Design the lid over the nose of a small display car, 300 a year, for indoor use. It lies 42 mm above the table on two side walls, whose outer faces are 40 mm apart and inner faces 30 mm, from the front plate at 9.3 mm ahead of the front axle to a drop in the walls at 15.5 mm behind it. Two headlamps stand on it, 12.5 mm either side of the middle and against the front plate: each has a tab 4.7 mm wide, of 5 mm sheet that varies by 5 %, which hangs down between the side walls, and shoulders 7 mm wide that must rest 45 mm above the table. A finger may push a lamp rearward with 30 N, up to 11 mm above those shoulders.

The seat at 42 mm and the shoulders at 45 mm fix the thickness, so the bonnet is cut by laser from 3 mm acrylic.

Each lamp gets a notch that is open to the front. The lamps can then hang in it dry, and the front plate closes the notch when the bonnet is pushed home. A notch 5 mm wide leaves the 7 mm shoulders 1 mm of bearing on each side. It is 5.55 mm deep, for the thickest lamp sheet plus 0.3 mm.

The tabs hang 0.15 mm inside the side walls, so they also centre the bonnet before it is cemented.

A lamp against the front plate stands 0.3 to 0.8 mm clear of the back wall of its notch, so a push comes on the cement alone, with 30 × 11 = 330 N·mm to hold at the shoulders. Cement on the notch and the front plate shares this, and is to be tested. The rear edge stops at 14 mm, short of the drop, and has a shallow scoop.

The part in FreeCAD (millimetres):

```python
"""Bonnet. Its underside is at Z = 0, 42 mm above the table; the front axle is at Y = 0, and +Y points ahead."""

import FreeCAD as App
import Part
from FreeCAD import Vector

medium = 3
thick = 5
sheet_tol = 0.05  # of the thickness, for sheet over 3 mm; no thinner sheet goes into a slot
tab_play = 0.3
well_w = 30
body_w = well_w + 2 * thick
nose_s = -9.3
bonnet_end_s = 14
scoop_w, scoop_floor_w, scoop_depth = 33, 19, 3.5
lamp_pitch = 25
lamp_tab_w = well_w - lamp_pitch - tab_play


def slot(sheet):
    """The width of a slot that takes any sheet of this nominal thickness."""
    return sheet * (1 + sheet_tol) + tab_play


half, rear, scoop = body_w / 2, -bonnet_end_s, scoop_depth - bonnet_end_s
points = [(-half, -nose_s), (-half, rear), (-scoop_w / 2, rear), (-scoop_floor_w / 2, scoop),
          (scoop_floor_w / 2, scoop), (scoop_w / 2, rear), (half, rear), (half, -nose_s)]
outline = Part.makePolygon([Vector(x, y, 0) for x, y in points + points[:1]])
bonnet = Part.Face(outline).extrude(Vector(0, 0, medium))

slot_w, slot_l = lamp_tab_w + tab_play, slot(thick)
for side in (-1, 1):
    corner = Vector(side * lamp_pitch / 2 - slot_w / 2, -nose_s - slot_l, 0)
    bonnet = bonnet.cut(Part.makeBox(slot_w, slot_l, medium, corner))

result = bonnet.removeSplitter()
Part.show(result)
```
